Please design the post that holds a toy rover's battery box above its side wall. Three horizontal pins pass into it from one side. Taking the lowest as zero, they sit at 0, 16 and 32 mm: the first in the wall, the other two in the box. Each pin has a 4.84 mm shank and a collar 5.9 across that stands 0.6 into the post. Its lips start 7 mm beyond the post's near face and spread to 5.5 across. Children will turn the post round and pin other things to it, so either face must work, and the 8 mm steps in between should be usable too. A neighbour may stand on the next 8 mm line to each side. Leaning on one corner of the box puts 22 N down one post. 200,000 a year.

Either face has to take a pin, so I make the post symmetrical about its middle and part the mould there. It has five holes at 8 mm pitch, is 7.4 wide with round ends, 39.4 long and 7.8 thick. At that thickness the pin's lips open in a recess, 6 across and 0.8 deep. The same recess on the other face takes the collar.

Core pins from both sides form each hole, 5.0 at the face and 4.9 in the middle, so it draws freely and still guides the shank.

Strength is no issue. At a hole about 17 mm² remain. The 22 N enter at one face, 3.9 mm off the middle, and with that bending make about 6 MPa. ABS is enough. Solid plastic between the holes would sink, so pockets 2.6 deep from each face leave a 2.6 mm web there.

The model, in OpenSCAD:

```openscad
// Upright. It lies along y, top toward +y, with its thickness along z. The origin is in the
// middle hole, so the lowest pin's hole is at y = -16.

$fn = 96;
eps = 0.01;

PITCH = 8;
PLAY = 0.2;
HOLE_D = 4.9;
HOLE_BOSS = 7;
RECESS_D = 6;
RECESS_DEPTH = 0.8;
MODULE_W = PITCH - PLAY;
BEAM_W = 7.4;
CORE_DRAFT = 0.75;
CORE_SLANT = tan(CORE_DRAFT);
POCKET_DEPTH = 2.6;
UPRIGHT_HOLES = 5;
EDGE_R = 0.2;

// Positions of a centred row of n points, PITCH apart.
function row(n) = [for (i = [0 : n - 1]) (i - (n - 1) / 2) * PITCH];

// A hole down from z = 0 that a drafted core pin leaves.
module cored(diameter, depth) {
    translate([0, 0, -depth - eps])
        cylinder(h = depth + eps, r1 = diameter / 2 - (depth + eps) * CORE_SLANT, r2 = diameter / 2);
}

// Pockets between a row of holes along y, which keep a beam's walls even.
module waists(holes, boss = HOLE_BOSS) {
    difference() {
        for (y = row(holes - 1))
            translate([0, y])
                square([BEAM_W - 2.2, PITCH / 2], center = true);
        for (y = row(holes))
            translate([0, y])
                circle(boss / 2 - 0.02);
    }
}

// Upper half of a beam's round end, drafted, with its top edge rounded.
module beam_end() {
    z = MODULE_W / 2 - EDGE_R;
    x = BEAM_W / 2 - z * CORE_SLANT - EDGE_R / cos(CORE_DRAFT);
    steps = 12;
    rotate_extrude()
        polygon(concat(
            [[0, 0], [BEAM_W / 2, 0]],
            [for (i = [0 : steps])
                let (a = CORE_DRAFT + (90 - CORE_DRAFT) * i / steps)
                [x + EDGE_R * cos(a), z + EDGE_R * sin(a)]],
            [[0, MODULE_W / 2]]
        ));
}

module beam() {
    difference() {
        hull()
            for (end = [-1, 1], side = [0, 180])
                translate([0, end * (UPRIGHT_HOLES - 1) * PITCH / 2, 0])
                    rotate([side, 0, 0])
                        beam_end();

        for (side = [0, 180])
            rotate([side, 0, 0])
                translate([0, 0, MODULE_W / 2]) {
                    for (y = row(UPRIGHT_HOLES))
                        translate([0, y, 0]) {
                            cored(HOLE_D + 0.1, MODULE_W / 2);
                            translate([0, 0, -RECESS_DEPTH])
                                cylinder(h = RECESS_DEPTH + eps, d = RECESS_D);
                        }
                    translate([0, 0, -POCKET_DEPTH])
                        linear_extrude(height = POCKET_DEPTH + eps)
                            waists(UPRIGHT_HOLES);
                }
    }
}

beam();
```
